The lid of a pool robot swings on two arms, and each arm needs a bearing point under the shell. Origin: the hinge axis in the arm's middle; x along the axis, y rearward, z up.

- Arm: acetal; its eye is 12 mm wide and 8.4 across, and turns through 100 degrees on a stainless pin of 4 x 20 mm. The pin must stay fixed in this part.
- Shell: two bosses face down at z = -10, at x = ±14.5, y = -12, for 2.9 mm thread-forming screws driven from below.
- Load: a 30 N pull on the open lid, 198 mm from the axis, levers on a stop 26 mm from it. Pulled in the middle, this puts about 115 N on each pin.
- Wet with pool water, no grease.
- 40,000 a year, the same part left and right.

The pin should be held on both sides of the arm, because a single cheek would be twisted by 115 N. So the bracket is a fork. Its cheeks stand 12.6 mm apart at the axis, which leaves the eye 0.3 mm on each side, and they end level with the 20 mm pin.

Each cheek is 3.7 mm thick. 115 N over two cheeks of 3.7 x 4 mm is 3.9 MPa on the hole, which is little for acetal. The holes are 3.94 mm, so the pin is pressed in and the arm turns on it. The arm is acetal too, and acetal on acetal wears and squeaks when it runs for long without grease. Here the arm only rubs the cheeks lightly, when the lid is moved by hand, so the pair will do.

The foot is a flat slot shape, 39 x 10 x 3 mm, with a hole under each boss. The cheeks run forward from the axis into it as solid webs, which carry the load over the 12 mm to the screws. Whether the screws hold against that lever is to be tested.

The bracket is symmetric, so one mould serves both sides. Slides form the pin holes.

The part in build123d (millimetres):

```python
"""Hinge bracket. Fork under the shell, about the pivot."""

import math
from build123d import *

FINE_DRAFT = math.tan(math.radians(0.6))  # on the cheeks; the holes are straight
CUT = Mode.SUBTRACT
ACROSS = Plane.YZ  # outlines in (y, z), levels along +x
REARWARD = Plane((0, 0, 0), x_dir=(1, 0, 0), z_dir=(0, 1, 0))  # outlines in (x, -z), levels along +y
SMALL_CLEAR_D = 3.2
PIVOT = (-10, 210)
ARM_WIDE = 12
BRACKET_Y, BRACKET_Z, BRACKET_PITCH, HINGE_PIN_D, HINGE_PIN_LONG = -22, 200, 29, 4, 20


def turned(points, at=(0, 0), on=Plane.XY):
    """A profile of (radius, height) revolved about an upright axis."""
    return on.location * Pos(*at) * Solid.revolve(Face(Wire.make_polygon([(r, 0, z) for r, z in points])), 360, Axis.Z)


def pin(at, d, z0, z1, on=Plane.XY, draft=0.0):
    """A cylinder, or a cone that is d across at z0 and narrows toward z1."""
    return turned([(0, z0), (d / 2, z0), (d / 2 - abs(z1 - z0) * draft, z1), (0, z1)], at, on)


def slab(points, x0, x1, on=ACROSS):
    """A polygon drawn straight through, from x0 to x1."""
    return on.location * Solid.extrude(Face(Wire.make_polygon([(*p, x0) for p in points])), (0, 0, x1 - x0))


def pair(*shapes):
    return [s for shape in shapes for s in (shape, shape.mirror(Plane.YZ))]


screw, top = BRACKET_Y - PIVOT[0], BRACKET_Z - PIVOT[1]
with BuildPart() as bracket:
    with BuildSketch(Plane.XY.offset(top)):
        with Locations((0, screw)):
            SlotCenterToCenter(BRACKET_PITCH, 10)
    extrude(amount=-3)
    with BuildSketch(ACROSS):
        Circle(4.2)
        Polygon((screw - 3, top - 3), (4.5, top - 3), (4.2, 0), (-3, 2.9), (screw - 3, top), align=None)
    cheeks = extrude(amount=HINGE_PIN_LONG, both=True, mode=Mode.PRIVATE)
    inner, outer, lean = ARM_WIDE / 2 + 0.3, HINGE_PIN_LONG / 2, 20 * FINE_DRAFT
    add(pair(cheeks & slab([(inner - lean, 20), (outer + lean, 20), (outer - lean, -20), (inner + lean, -20)], -20, 20, REARWARD)))
    add([pin((way * BRACKET_PITCH / 2, screw), SMALL_CLEAR_D, top - 4, top + 1) for way in (1, -1)], mode=CUT)
    add(pin((0, 0), HINGE_PIN_D - 0.06, -HINGE_PIN_LONG, HINGE_PIN_LONG, ACROSS), mode=CUT)

result = bracket.part
```
